This piece is the pivot between the two legs of a spring divider. The legs lie edge to edge in one plane, each 2.6 mm thick and ground, and each has a half-round seat of 5.5 mm diameter centred on the pivot axis. A spring squeezes them together on this piece from both sides, and nothing else holds it. Each leg rocks through 36°, with up to 75 N across the joint.

The points are 101.6 mm from the axis, and neither may be forced more than 0.5 mm sideways. On both faces of the legs the ends of the spring sweep past, never nearer than 3.9 mm to the axis. Expect oil and fine filings. Quantity: 4,000 a year.

Two legs that must rock on one axis and stay in one plane suggest a spool: a round waist for the seats and a flange over each face. I turn it from C45, harden it to 50 HRC, and grind the waist and the flanges' inner faces, because the fit there decides how the points meet. No wheel can grind a sharp corner between waist and flange, and even a 0.1 mm radius left there would hold the edges of the seats about 0.05 mm off the waist. So each of the two corners has an undercut of 0.2 mm radius, centred on the corner and turned before hardening, and the wheel's own corners must be dressed to a smaller radius than that. Between the undercuts, 2.22 mm of waist is left to carry the legs.

The waist is 5.45 mm, 0.05 mm under the seats. The flanges stand 2.62 mm apart, which gives the legs 0.02 mm of play. Over about 6.5 mm of flange that lets a point move 0.3 mm; 0.05 mm of play would allow 0.8 mm.

At 7.4 mm across, the flanges overlap the seats by 0.95 mm a side and still pass 0.2 mm inside the spring's ends. A 0.1 mm lead-in on their inner edges lets the legs enter. The outer faces are slightly domed, with a rounded rim.

The model, in FreeCAD:

```python
"""Fulcrum. A spool: the legs rock on its waist, between its flanges."""

import FreeCAD as App
import Part
from FreeCAD import Vector

PLAY = 0.05  # running fits, taken off the shaft
SIDE_PLAY = 0.02  # of the ground legs between the spool's ground flanges
LEG_T = 2.6
SEAT_D = 5.5
FLANGE_D, FLANGE_T, FLANGE_DOME, FLANGE_R = 7.4, 0.8, 0.3, 0.3
LEAD_IN = 0.1
UNDERCUT_R = 0.2  # centred on each corner of waist and flange, to clear the grinding wheel's own corner

waist, gap, rim = (SEAT_D - PLAY) / 2, (LEG_T + SIDE_PLAY) / 2, FLANGE_D / 2
shoulder = gap + FLANGE_T
crown = shoulder + FLANGE_DOME
dome_r = (rim**2 + FLANGE_DOME**2) / (2 * FLANGE_DOME)
dome_mid = crown - dome_r + (dome_r**2 - (rim / 2) ** 2) ** 0.5  # height at half the rim radius
undercut_mid = UNDERCUT_R * 0.5**0.5  # the middle of the undercut's arc, in from the corner both ways


def line(*points):
    return Part.LineSegment(*[Vector(x, 0, z) for x, z in points]).toShape()


def arc(*points):
    return Part.Arc(*[Vector(x, 0, z) for x, z in points]).toShape()


profile = Part.Wire([
    arc((0, -crown), (rim / 2, -dome_mid), (rim, -shoulder)),  # rear flange
    line((rim, -shoulder), (rim, -gap - LEAD_IN)),
    line((rim, -gap - LEAD_IN), (rim - LEAD_IN, -gap)),
    line((rim - LEAD_IN, -gap), (waist + UNDERCUT_R, -gap)),
    arc((waist + UNDERCUT_R, -gap), (waist - undercut_mid, -gap - undercut_mid), (waist, UNDERCUT_R - gap)),
    line((waist, UNDERCUT_R - gap), (waist, gap - UNDERCUT_R)),
    arc((waist, gap - UNDERCUT_R), (waist - undercut_mid, gap + undercut_mid), (waist + UNDERCUT_R, gap)),
    line((waist + UNDERCUT_R, gap), (rim - LEAD_IN, gap)),
    line((rim - LEAD_IN, gap), (rim, gap + LEAD_IN)),
    line((rim, gap + LEAD_IN), (rim, shoulder)),
    arc((rim, shoulder), (rim / 2, dome_mid), (0, crown)),
    line((0, crown), (0, -crown)),
])
spool = Part.Face(profile).revolve(Vector(0, 0, 0), Vector(0, 0, 1), 360)

rim_edges = [e for e in spool.Edges if all(abs(abs(v.Z) - shoulder) < 1e-4 for v in e.Vertexes)]
result = spool.makeFillet(FLANGE_R, rim_edges)
Part.show(result)
```
